The vehicle's mast is a 55 mm square steel tube, 2 mm thick in the wall, that leans back 19.5 degrees. A brace comes up behind it and ends in a clevis, and the mast needs something for that clevis to grip. Datum is the clevis bolt, 8 mm, lying crosswise.

At the bolt's height the mast's rear face is 15.9 mm ahead, and it comes 0.354 mm nearer for every millimetre up. The clevis has a slot 8 wide that reaches 16 mm below the bolt; its body is 16 wide and ends 10 above. The brace also has an upright plate 25 mm behind the bolt. The boom's weight and a 100 N shove bring up to 600 N along the brace, nearly vertical, pushing or pulling. The frames are welded, so allow for some sideways error. One per vehicle, 40 a year.

A flat plate welded edge-on to the mast's rear face suits a clevis, so this is one laser-cut piece of S235. I make it 6 mm thick in the 8 mm slot, which leaves 1 mm each side for welding error.

The front edge is cut to the mast's 19.5 degree lean and is about 100 mm long. That is far more weld than 600 N needs, but a long seam spreads the load along a wall that is thin for a tube of this size. The lower edge is 13 mm below the bolt, 3 mm short of the slot's bottom. The rear edge is 22 mm behind the bolt and so clears the brace's plate by 3.

The hole is 8.4 mm. Bearing stress is 600 / (8 × 6) = 12.5 MPa, and the metal below the hole sees 600 / (2 × 8.8 × 6) = 5.7 MPa in shear. The rear corners are rounded.

The part in build123d (millimetres):

```python
"""Mast lug, drawn in its place on the vehicle: x runs forward from the rear face, y to the left from the middle, z up from the floor.
The clevis bolt, the brief's datum, lies along y at x = 40, z = 1397."""

from functools import cache
from math import cos, radians, tan
from build123d import *

X, Y, Z = Vector(1, 0, 0), Vector(0, 1, 0), Vector(0, 0, 1)
DECK_Z = 720
MAST = 55
LEAN = 19.5
MAST_X = 323
FOOT_T = 5
FOOT_TOP = DECK_Z + FOOT_T
LUG_T, LUG_X, LUG_Z = 6, 18, (1384, 1478)
CLEVIS_X = 40
CLEVIS_Z = 1397
CUT = Mode.SUBTRACT


def push(sketch, axis, span, mode=Mode.ADD):
    """Extrudes a sketch from one end of span to the other."""
    plane, way = {"x": (Plane.YZ, X), "y": (Plane.XZ, Y), "z": (Plane.XY, Z)}[axis]
    extrude(Pos(way * min(span)) * plane.location * sketch, max(span) - min(span), dir=way, mode=mode)


def outline(corners):
    """A polygon; a third number rounds that corner."""
    with BuildSketch() as shape:
        Polygon(*[c[:2] for c in corners], align=None)
        for u, v, r in [c for c in corners if len(c) > 2 and c[2]]:
            fillet(shape.vertices().sort_by_distance((u, v, 0))[0], r)
    return shape.sketch


def plate(axis, span, corners, mode=Mode.ADD):
    push(outline(corners), axis, span, mode)


def rounds(axis, span, d, places=((0, 0),), mode=Mode.ADD):
    with BuildSketch() as circles:
        with Locations(*places):
            Circle(d / 2)
    push(circles.sketch, axis, span, mode)


def holes(axis, span, d, places=((0, 0),)):
    rounds(axis, span, d, places, CUT)


def about(size, middle=0):
    return (middle - size / 2, middle + size / 2)


def mast_back(z):
    """x of the mast's rear face at height z."""
    return MAST_X - MAST / 2 / cos(radians(LEAN)) - (z - FOOT_TOP) * tan(radians(LEAN))


@cache
def make_mast_lug():
    low, top = LUG_Z
    with BuildPart() as lug:
        plate("y", about(LUG_T), [(LUG_X, low, 5), (mast_back(low), low), (mast_back(top), top), (LUG_X, top, 4)])
        holes("y", about(LUG_T), 8.4, [(CLEVIS_X, CLEVIS_Z)])
    return lug.part


result = make_mast_lug()
```
